Close off the open end of a pallet rail, where people walk past and pallet trucks turn. The rail is a 100 mm square aluminium tube, with its top 205 mm above the floor. It rests on a leg of the same width, which stands on a 6 mm floor plate.

Take the leg's outer face as datum; the rail stops 3 mm short of it. M6 threads are ready in the leg's face, at 24 mm above the floor on the centre line and at 88 mm, 25 mm to the left as you face the leg from outside. Two more are in the rail's top, on the centre line, 30 and 70 mm in from the datum.

The piece must come off again, and no sharp edge may be left at shin height. 400 a year.

One strip with a single bend does it: a face that shuts the rail's end and runs on down the leg, and a tab along the rail's top. I choose 3 mm 5052-H32, which takes a 3 mm inside radius; 6061-T6 tends to crack at a bend that tight. The rail's 3 mm setback leaves room for the inside of the bend.

The face runs from 7 mm above the floor, 1 mm clear of the floor plate, up to 208 mm. The tab reaches 90 mm in, 20 mm past its last screw. Screws in two directions keep a knock from peeling the cover off.

Rail and leg are welded together, and their threads can easily stand 1 mm out of place. The usual 6.6 mm hole gives an M6 screw only 0.3 mm each way, so the screws might not all go in. All four holes are therefore 8 mm, which gives 1 mm each way, with an M6 washer under each head. The blank is 100 mm wide like the rail. After laser cutting and bending it is tumbled, which rounds the edges that a leg may brush. But tumbling only blunts a square corner, and the tab's two stand at shin height, so all four corners of the blank are cut to a 10 mm radius.

CAD program (CadQuery, mm):

```python
"""Rail end. Covers the ends of rail and leg; its tab lies on the rail."""

import cadquery as cq

RAIL = 100
RAIL_WALL = 3
RAIL_TOP = 205
SHOE_T = 6
RAIL_TAB, RAIL_END_SCREWS, RAIL_TAB_SCREWS = 90, ((25, 88), (0, 24)), (30, 70)  # the end cover: screws across and up its face, and along its tab
RAIL_END_HOLE, RAIL_END_R = 8, 10  # gives an M6 screw with a washer 1 mm each way; radius of the blank's corners


def rail_end_holes():
    """Y runs outward from the leg's outer face, and Z up from the floor."""
    face = (
        cq.Workplane("XZ", origin=(0, RAIL_WALL, 0))
        .pushPoints(RAIL_END_SCREWS)
        .circle(RAIL_END_HOLE / 2)
        .extrude(RAIL_WALL)
    )
    tab = (
        cq.Workplane("XY", origin=(0, 0, RAIL_TOP))
        .pushPoints([(0, -y) for y in RAIL_TAB_SCREWS])
        .circle(RAIL_END_HOLE / 2)
        .extrude(RAIL_WALL)
    )
    return face, tab


top = RAIL_TOP + RAIL_WALL
face_holes, tab_holes = rail_end_holes()

piece = (
    cq.Workplane("YZ")
    .polyline([
        (RAIL_WALL, SHOE_T + 1),
        (RAIL_WALL, top),
        (-RAIL_TAB, top),
        (-RAIL_TAB, RAIL_TOP),
        (0, RAIL_TOP),
        (0, SHOE_T + 1),
    ])
    .close()
    .extrude(RAIL / 2, both=True)
    # the bend, inside and outside
    .edges(cq.selectors.NearestToPointSelector((0, 0, RAIL_TOP))).fillet(RAIL_WALL)
    .edges(">Y and >Z").fillet(2 * RAIL_WALL)
    .edges("|Z and <Y").fillet(RAIL_END_R)  # the tab's corners, at shin height
    .edges("|Y and <Z").fillet(RAIL_END_R)  # the corners at the face's foot
    .cut(face_holes)
    .cut(tab_holes)
)

result = piece
```
